In a kiss-cut tool this plunger carries the blade and floats under a spring; 300 a year are needed. Heights are from the lower face of its lower bush: that bush guides it with a 6 mm bore up to 16, a second one from 38 to 59, and a cross pin of 2.5 x 14 mm rests on the floor of the second bush's slot, at 53.5, and keeps the blade from turning. The blade has a 2 mm shank with a flat, is 25 mm long and ends 30.5 mm below, the spring presses with up to 29 N on a 9 mm washer at 66, where a rod with an M3 stud follows on, and the plunger must stop after rising 3 mm under a side load of up to 30 N at the blade's tip.

It must slide without sticking, or the film is cut unevenly. So the plunger is 42CrMo4, turned soft from bright bar, induction-hardened where it runs in the bushes, then ground to 5.96 mm. That leaves 0.04 mm in the bores.

At 82 mm long it reaches from the spring's washer to 16 mm below the lower bush. A 2.05 mm hole, 10.5 mm deep, takes the blade, and an M2.5 cross thread takes the screw for its flat. The top has an M3 thread for the rod.

The cross hole is 0.02 mm under the pin, which is pressed in and stops the downward travel. A clip in a 5 mm groove meets the bush after 3 mm and stops the upward travel. The weak section for drag is at the blade screw's thread, which goes right through: 30 N at 22.5 mm is 675 N mm, or about 85 MPa, low for this steel.

The model, in FreeCAD:

```python
"""Plunger, upright as in service. The lower face of its lower bush, from which the brief counts heights, is at Z = -142."""

import FreeCAD as App
import Part
from FreeCAD import Vector

BACK = Vector(0, 1, 0)
UP = Vector(0, 0, 1)
DOWN = Vector(0, 0, -1)
LEAD_IN = 0.5
RUN = 0.04
TIGHT = 0.02
PITCH = {2.5: 0.45, 3: 0.5, 4: 0.7, 5: 0.8}
SHAFT_D = 6
SHAFT_THREAD_L = 6.5
KEY_PIN_D = 2.5
BUSH_FLANGE_T = 2
KEY_HEAD_H = 7
KEY_SLOT_DEPTH = 5.5
GUIDE_END = -140
GUIDE_TOP = -90
PLUNGER_TOP = -76
PLUNGER_END = -158
PLUNGER_TRAVEL = 3
PLUNGER_PIN_Z = GUIDE_TOP + KEY_HEAD_H - KEY_SLOT_DEPTH + KEY_PIN_D / 2
CLIP_T = 0.7
CLIP_Z = GUIDE_END - BUSH_FLANGE_T - PLUNGER_TRAVEL - CLIP_T
NEEDLE_D = 2
NEEDLE_Z = -147.5
NEEDLE_SCREW_Z = -150


def chamfer_end(shape, z, size):
    edges = [e for e in shape.Edges if abs(e.BoundBox.ZMin - z) < 1e-3 and abs(e.BoundBox.ZMax - z) < 1e-3]
    return shape.makeChamfer(size, edges)


def drill(shape, mouth, way, d, depth):
    """A hole into a face that looks the given way."""
    return shape.cut(Part.makeCylinder(d / 2, depth, mouth, way * -1))


def tap(shape, mouth, way, d, depth):
    """A blind thread, with the core hole two pitches deeper."""
    shape = drill(shape, mouth, way, d, depth)
    return drill(shape, mouth, way, d - PITCH[d], depth + 2 * PITCH[d])


d = SHAFT_D - RUN
plunger = Part.makeCylinder(d / 2, PLUNGER_TOP - PLUNGER_END, Vector(0, 0, PLUNGER_END))
plunger = chamfer_end(plunger, PLUNGER_END, LEAD_IN)
plunger = chamfer_end(plunger, PLUNGER_TOP, 0.3)

groove_start = Vector(0, 0, CLIP_Z - 0.05)
groove = Part.makeCylinder(SHAFT_D, CLIP_T + 0.05, groove_start)
groove = groove.cut(Part.makeCylinder(5 / 2, CLIP_T + 0.05, groove_start))
plunger = plunger.cut(groove)

plunger = tap(plunger, Vector(0, 0, PLUNGER_TOP), UP, 3, SHAFT_THREAD_L)
plunger = drill(plunger, Vector(0, 0, PLUNGER_END), DOWN, NEEDLE_D + 0.05, NEEDLE_Z - PLUNGER_END)
plunger = drill(plunger, Vector(0, SHAFT_D / 2, PLUNGER_PIN_Z), BACK, KEY_PIN_D - TIGHT, SHAFT_D)
plunger = drill(plunger, Vector(0, SHAFT_D / 2, NEEDLE_SCREW_Z), BACK, 2.5, SHAFT_D)

result = plunger
Part.show(result)
```
